Please design the left outer panel of a refrigerated buffet cart's cabinet. Datum: floor level under the deck's centre; x right, y to the rear, z up, in mm.

- The deck's skirt hangs outside the panel: inner face x -766.7, lower edge z 885. The joint must be closed, as insulating foam is poured behind the panel.
- The front frame's inner face is at y -314.2, from z 215 up. The back skin's is at y 374.2. Both are joined to the panel.
- A base rail lies against its inside: face x -765.9, z 130 to 213.
- Below z 205 a cap closes the rail's rear end, so the panel must end at y 360 there.
- The machine room lies behind it at y 45 to 375, z 215 to 425. It needs at least 7,000 mm2 of free air opening here, with no opening wider than 12 mm.

It stands in a dining room and is wiped daily. We need 500 a year.

The panel closes the foam space, joins its neighbours and breathes for the machine room. I make it from 0.8 mm 430 stainless, which wipes clean. At 500 a year a turret punch and a brake suit it, as the vents are all one hole.

The top edge runs up to z 897, 12 mm inside the deck's skirt, so the joint is lapped. Flanges 20 mm wide turn inward at front and rear, behind the frame and the back skin, and give room for spot welds. They stop at z 883, 2 mm below the skirt. At the foot the rear edge steps forward to y 360 for the rail's cap.

The vents are 11 x 9 holes of 10 mm: 99 x 78.5 = 7,770 mm2. At 20 mm pitch they leave 10 mm webs. The field spans y 145 to 355 and z 234 to 404, so every hole opens into the machine room.

CAD program (FreeCAD, mm):

```python
"""Left side."""

import FreeCAD as App
import Part
from FreeCAD import Vector

WIDTH, DEPTH, TOP, SKIRT = 1535, 750, 940, 55
DECK_X, BACK, EAVE = WIDTH / 2, DEPTH / 2, TOP - SKIRT
FRONT, BASE, UNDER = -315, 130, 215  # face of the cabinet, top of the castors, underside of the store
SKIN = 0.8
SIDE = DECK_X - SKIN
TUCK = 12
LAP = 20  # spot-welded flanges
HEEL_Y, HEEL_Z = 360, 205  # step in the rear edge of the sides
VENT_AT, VENT_D, VENT_PITCH, VENT_COUNT = (250, 319), 10, 20, (11, 9)


def prism(points, direction):
    return Part.Face(Part.makePolygon(points + points[:1])).extrude(direction)


def fillet_at(shape, point, radius):
    edges = [e for e in shape.Edges if e.CenterOfMass.distanceToPoint(point) < 0.01]
    return shape.makeFillet(radius, edges)


def fold(y, end, bottom, top):
    """Folded flange with its corner at y, its side leg running to end, with an inside radius of SKIN."""
    inner_x = -SIDE + SKIN
    inner_y = y + SKIN if end > y else y - SKIN
    middle = (bottom + top) / 2
    outline = [(-SIDE + LAP, y), (-SIDE, y), (-SIDE, end), (inner_x, end), (inner_x, inner_y), (-SIDE + LAP, inner_y)]
    flange = prism([Vector(px, py, bottom) for px, py in outline], Vector(0, 0, top - bottom))
    flange = fillet_at(flange, Vector(inner_x, inner_y, middle), SKIN)
    return fillet_at(flange, Vector(-SIDE, y, middle), 2 * SKIN)


def make_left_side():
    front, rear, top = FRONT + 3 * SKIN, BACK - 3 * SKIN, EAVE + TUCK
    outline = [(front, BASE), (HEEL_Y, BASE), (HEEL_Y, HEEL_Z), (rear, HEEL_Z), (rear, top), (front, top)]
    panel = prism([Vector(-SIDE, y, z) for y, z in outline], Vector(SKIN, 0, 0))

    columns, rows = VENT_COUNT
    first_y = VENT_AT[0] - (columns - 1) * VENT_PITCH / 2
    first_z = VENT_AT[1] - (rows - 1) * VENT_PITCH / 2
    vents = [
        Part.makeCylinder(
            VENT_D / 2,
            SKIN,
            Vector(-SIDE, first_y + i * VENT_PITCH, first_z + j * VENT_PITCH),
            Vector(1, 0, 0),
        )
        for i in range(columns)
        for j in range(rows)
    ]
    panel = panel.cut(vents)

    return panel.multiFuse([
        fold(FRONT + SKIN, FRONT + LAP, UNDER, EAVE - 2),
        fold(BACK - SKIN, BACK - 10, HEEL_Z, EAVE - 2),
    ]).removeSplitter()


result = make_left_side()
Part.show(result)
```
